Inside the microscope's cast body, light comes straight down and has to leave upward and forward at 45° from the vertical. Your part holds the mirror that does it.

It mounts on a level bridge, 8 mm thick. Take the bridge's machined underside and the light's vertical axis as datum. There is a 28 mm hole on the axis and two M3 threads 19 mm to its left and right. The centre of the mirror's face must be on the axis, 29 mm above the underside. The mirror is a round glass one, 25 mm across and 4 thick, silvered in front.

The part goes in from below, where it has a 50 mm circle and 10 mm of height, screw heads included. The fitter needs to aim the beam slightly left or right before fixing it. Stray reflections are unwelcome. Build rate is 400 a year.

To turn the light by that angle, the mirror's normal must lean 22.5° forward. A turned post carries the mirror on a milled slope, so the angle comes from one cut and not from adjustment.

The post is 27.96 mm in the bridge's 28 mm hole, which centres it. A flange 46 mm across and 5 mm thick seats on the underside and sets the height. Its two 3.4 mm holes give M3 screws 0.2 mm of play each way, so the post can be turned about 0.6° to aim the beam before tightening.

The mirror is cemented in a pocket 25.1 mm wide and 1 mm deep, standing 3 mm proud so that its face stays clear to clean. Because the pocket is sunk along the slope, it lies 1.5 mm behind the post's axis, and the wall there thins to about 0.8 mm; it only locates the glass. The post is 6061, anodised black.

The part in FreeCAD (millimetres):

```python
"""Mirror post."""

import FreeCAD as App
import Part
from FreeCAD import Vector

CLEAR = {2.5: 2.9, 3: 3.4, 4: 4.5, 6: 6.6}  # screw clearance holes


def pairs(*places):
    return [(side * x, *rest) for x, *rest in places for side in (-1, 1)]


BRIDGE_Z, MIRROR_Z, MIRROR_D, MIRROR_T, MIRROR_RIM, POST_D = 28, 57, 25, 4, 1, 28
POST_HOLES = pairs((19, 0))
INCLINE = 45
MIRROR = App.Placement(
    Vector(0, 0, MIRROR_Z - BRIDGE_Z), App.Rotation(Vector(1, 0, 0), INCLINE / 2)
) * App.Placement(Vector(0, 0, -MIRROR_T), App.Rotation())  # on its post

post = Part.makeCylinder(46 / 2, 5, Vector(0, 0, -5))
post = post.fuse(Part.makeCylinder((POST_D - 0.04) / 2, 32)).removeSplitter()

above = Part.makeBox(60, 60, 20, Vector(-30, -30, MIRROR_RIM))
post = post.cut(above.transformed(MIRROR.toMatrix()))

pocket = Part.makeCylinder(MIRROR_D / 2 + 0.05, MIRROR_T)
post = post.cut(pocket.transformed(MIRROR.toMatrix()))

for x, y in POST_HOLES:
    post = post.cut(Part.makeCylinder(CLEAR[3] / 2, 5, Vector(x, y, -5)))

result = post
Part.show(result)
```
